The moving table of a small CNC mill is a slotted aluminium slab with a plate on its front edge and another on its rear edge. Design these plates. Datum: the lead screw's axis, sideways and upwards.

1. Two ball bushes at (±55, 0): body 21 mm, overall length 30 mm, flange 32 mm square and 6 mm thick on the outer face. Each has four M4 screws on a 32 mm circle, on the diagonals.
2. On the front plate only, a lead nut: 10.2 mm barrel, 22 mm flange, four M3 screws on a 16 mm circle, level and upright. At the rear the 8 mm screw just passes through.
3. The slab is 150 mm long. Its top is 33.5 mm above the axis, and a slot for sliding M5 nuts runs 23.5 mm above it.
4. The rails' inner faces stand at ±80 mm; the bench is 29 mm below.
5. The nut pushes with 100 N; the slab carries 50 N downwards.

Yearly need: 3,000.

One drawing serves both ends if the nut's hole is there every time: its 10.4 mm bore clears the 8 mm screw at the rear. That doubles the batch and saves a set-up.

The plate is 6061-T6, 150 x 50 x 10 mm, milled, bored and anodised. Ten millimetres gives the bushes' bodies a proper seat and their M4 screws a full thread. Both 21 mm seats are bored in one set-up, because their spacing has to match the rods'.

The top edge is flush with the slab, so wide work can lie across it. The lower edge is 16.5 mm below the axis, just past the bush flanges.

Four 5.5 mm holes at 37 mm pitch take M5 screws into the slab's slot. The outer two sit almost above the bushes, where the load comes in, and their heads clear the flanges by about 3 mm.

The part in FreeCAD (millimetres):

```python
"""Table plate."""

import math

import FreeCAD as App
import Part
from FreeCAD import Vector

PLATE = 10
M3 = 3
M4 = 4
M5_CLEAR = 5.5
CELL = 20
TABLE_TOP = 62.5
TABLE_WIDTH = 150
TABLE_AXIS_Z, TABLE_RODS, TABLE_SCREW_PITCH = 29, 110, 37
TABLE_PLATE_HEIGHT = 50
TABLE_SLOT_Z = TABLE_TOP - CELL / 2
BUSH_D = 21
BUSH_CIRCLE = 32
NUT_D = 10.2
NUT_CIRCLE = 16
BUSH_BOLTS = [
    (BUSH_CIRCLE / 2 * math.cos(math.radians(a)), BUSH_CIRCLE / 2 * math.sin(math.radians(a)))
    for a in (45, 135, 225, 315)
]
TABLE_BOLTS = [((k - 1.5) * TABLE_SCREW_PITCH, TABLE_SLOT_Z - TABLE_AXIS_Z) for k in range(4)]
TABLE_ROD_AXES = [(-TABLE_RODS / 2, 0), (TABLE_RODS / 2, 0)]
NUT_BOLTS = [
    (NUT_CIRCLE / 2 * math.cos(math.radians(a)), NUT_CIRCLE / 2 * math.sin(math.radians(a)))
    for a in (0, 90, 180, 270)
]


def holes(points, diameter):
    return [Part.makeCylinder(diameter / 2, PLATE + 2, Vector(x, y, -1)) for x, y in points]


plate = Part.makeBox(
    TABLE_WIDTH,
    TABLE_PLATE_HEIGHT,
    PLATE,
    Vector(-TABLE_WIDTH / 2, TABLE_TOP - TABLE_AXIS_Z - TABLE_PLATE_HEIGHT, 0),
)
cutters = holes(TABLE_BOLTS, M5_CLEAR)
# bush seats
cutters += holes(TABLE_ROD_AXES, BUSH_D)
cutters += holes([(x + dx, y + dy) for x, y in TABLE_ROD_AXES for dx, dy in BUSH_BOLTS], M4)
# nut seat
cutters += holes([(0, 0)], NUT_D + 0.2)
cutters += holes(NUT_BOLTS, M3)
plate = plate.cut(cutters)

result = plate
Part.show(result)
```
